When an underwater vehicle of 900 kg is handled, its tail may rub on a cradle or a boat's edge. A block under the tail should meet these before the propeller ducts do. The ducts' undersides are 145 mm below the hull's axis.

Stations are in mm aft of a datum at the bow. The tail is a cone: its skin has a radius of 173.0 at station 4650 and 123.8 at 4775. The skin is 6 mm ASA, in a port and a starboard half with a 1 mm seam between them along the keel. The ducts stand further aft, from station 4863 to 4983. Inside, a 12.7 mm frame plate is centred on station 4756. In its lower edge, 121.8 below the axis, are two M6 threads 22 deep, 15 to each side of the middle. The skin has 10 mm holes there.

A quarter of the vehicle's weight may rest on the block and slide along it. It must not scratch paint or rot in seawater. Four are needed a year.

A quarter of 900 kg is 2.2 kN. On a flat sole 120 mm long and 50.8 mm wide that is only 0.4 MPa, so a soft, slippery plastic will do. HDPE slides well, takes up almost no water and is kind to paint.

The block is milled from plate. Its sole lies 192 mm below the axis, 47 mm lower than the ducts. Its upper face follows the slope of the cone and touches it along the middle, on the edges of the skin's two halves. The sole turns up aft in a slope of 45 degrees, from station 4770 up to 140 mm below the axis at 4822, so that an edge is led under the block when the vehicle is drawn astern.

The slope has to reach above the ducts' undersides. If it ended 176 mm below the axis, an edge between 145 and 176 would pass under the ducts, then catch on the block's aft end, and might tear it off. Ending at 140, the slope has 5 mm in hand. Above it the block has a blunt end, up to 128.

Two M6 x 60 screws go up from below into the frame plate and hold the block. An upward push reaches that plate through the skin, which must bear its share further forward, and also aft of the plate when an edge comes under the block there; this is to be tested at both ends of the block. At the aft end an edge should be drawn forward, down the slope to the sole, as when the vehicle is drawn astern, since it also pushes the block forward there: under the full 2.2 kN, and with a friction of 0.2, by 3.3 kN. The washers sit 27 mm deep, so the heads stay clear as the sole wears. About 34 mm of plastic remains above them, and the screws enter the metal by 15 mm.

The part in OpenSCAD (millimetres):

```openscad
// Tail skid.

$fn = 96;

HULL_R = 350;
TAIL_START = 3840;
TAIL_ARC = 1900;
TAIL_ANGLE = 21.5;
TAIL_END = 4790;
MAIN_TUBE = 200;
RADIAL_SCREW_Z = 11;
POD_X = 4567;
YOKE_X = POD_X + MAIN_TUBE - RADIAL_SCREW_Z;
SKID = [[4650, -192], [4770, -192], [4822, -140], [4822, -128]];  // the slope aft ends above the ducts' undersides, which lie at -145
SKID_WIDTH = 50.8;
SKID_SCREW_Y = 15;
SKID_SCREW_Z = -165;  // the faces under the heads
M6_CLEAR = 6.6;
M6_WASHER_D = 12;
eps = 0.1;

// The skin's radius at x, on the straight stretch aft of the tail's arc.
function skin_r(x) =
    HULL_R - TAIL_ARC * (1 - cos(TAIL_ANGLE))
    - (x - TAIL_START - TAIL_ARC * sin(TAIL_ANGLE)) * tan(TAIL_ANGLE);

// Origin at the face under the head, which lies above below the surface; the screw points up.
module counterbored(above, depth) {
    translate([0, 0, -above - eps])
        cylinder(d = M6_WASHER_D + 1, h = above + eps);
    translate([0, 0, -eps])
        cylinder(d = M6_CLEAR, h = depth + 1 + eps);
}

module skid() {
    difference() {
        rotate([90, 0, 0])
            linear_extrude(SKID_WIDTH, center = true)
                polygon(concat(SKID, [for (x = [TAIL_END - 15, SKID[0][0]]) [x, -skin_r(x) - 0.1]]));
        for (side = [-1, 1])
            translate([YOKE_X, side * SKID_SCREW_Y, SKID_SCREW_Z])
                counterbored(SKID_SCREW_Z - SKID[0][1], 40);
    }
}

skid();
```
